The forks of a lift truck tilt about two pins, one through each 25 mm side plate of the fork carriage. Each pin runs in a plain bush, 39 mm outside and 25 mm long, and this part holds the bush in the side plate, whose opening will be cut to suit. The pin's centre lies 42 mm from the plate's front edge and about 48 mm from its upper one. Moving lugs pass the plate with only 1 mm to spare on either face. Load and tilt cylinders together press each bush with up to 51 kN, and the two bushes have to line up across the carriage. Yearly need: 240.

Two bushes that must line up across a welded carriage can't be finished before welding. So this is a plain ring, turned from S355 like a blank: its bore starts at 38.2 mm, and the last 0.8 mm comes out after welding, in line with the other side's, to give the 39 mm seat.

It is 25 mm long, flush with the plate on both faces, because the lugs leave 1 mm there. Welds have to be dressed flush too, so both outer edges have a 4 mm chamfer as a weld groove. With the usual turned 1 mm chamfer, dressing leaves two seams about 1 mm deep. Over 2 x 173 x 1 mm, 51 kN makes 147 N/mm², too much for a weld that is loaded at every lift. Grooves of 4 mm, welded full, bring this down to 37 N/mm².

An outside diameter of 55 mm leaves an 8 mm wall round the bush and about 14.5 mm of plate to the nearest edge. At each face the groove and the bore's chamfer leave a rim of 3.4 mm, and the weld fills the groove beside it. The bush itself is loaded with 51 kN / (35 x 25 mm) = 58 N/mm² on its pin, which suits a lined plain bush that moves slowly. The bore's turned 1 mm chamfer leaves a lead-in for pressing the bush in.

The model, in build123d:

```python
"""Pivot boss. Welded flush into the carriage's side, and then bored for the bush."""

from build123d import *

PLATE_T = 25
BUSH_D = 39
ON_FLOOR = (Align.CENTER, Align.CENTER, Align.MIN)


def outline(corners, plane=Plane.XY):
    """A sketch through corners (x, y) or (x, y, radius)."""
    turning = sum(a[0] * b[1] - b[0] * a[1] for a, b in zip(corners, [*corners[1:], corners[0]]))
    with BuildSketch(plane) as sketch:
        Polygon(*[c[:2] for c in (corners if turning > 0 else corners[::-1])], align=None)
        for c in corners:
            if len(c) > 2 and c[2]:
                fillet(sketch.vertices().sort_by_distance((c[0], c[1], 0))[0], c[2])
    return sketch.sketch


def boss(d, z0, z1, at=((0, 0),), plane=Plane.XY, mode=Mode.ADD):
    with Locations(*[plane.location * Pos(x, y, min(z0, z1)) for x, y in at]):
        Cylinder(d / 2, abs(z1 - z0), align=ON_FLOOR, mode=mode)


def holes(d, z0, z1, at=((0, 0),), plane=Plane.XY):
    boss(d, z0, z1, at, plane, Mode.SUBTRACT)


def turned_outline(steps, edge):
    """(radius, z) along a shaft of steps (diameter, from, to), its outer corners broken by edge."""
    points = []
    for k, (d, z0, z1) in enumerate(steps):
        before, after = steps[k - 1][0] if k else 0, steps[k + 1][0] if k + 1 < len(steps) else 0
        points += [(d / 2 - edge, z0), (d / 2, z0 + edge)] if before < d - 4 * edge else [(d / 2, z0)]
        points += [(d / 2, z1 - edge), (d / 2 - edge, z1)] if after < d - 4 * edge else [(d / 2, z1)]
    return points


def turn(steps, bore=0, edge=1, groove=0):
    """A groove for welding takes the place of the outer corners' edge."""
    z0, z1 = steps[0][1], steps[-1][2]
    inside = [(bore / 2 + edge, z1), (bore / 2, z1 - edge), (bore / 2, z0 + edge), (bore / 2 + edge, z0)] if bore else [(0, z1), (0, z0)]
    revolve(outline([*turned_outline(steps, groove or edge), *inside], Plane.XZ), Axis.Z)


PIVOT_BOSS = [(55, 0, PLATE_T)]
BOSS_PILOT = BUSH_D - 0.8
WELD_GROOVE = 4  # on both outer edges; welded full and dressed flush

with BuildPart() as part:
    turn(PIVOT_BOSS, BOSS_PILOT, groove=WELD_GROOVE)
    holes(BUSH_D, 0, PLATE_T)

result = part.part
```
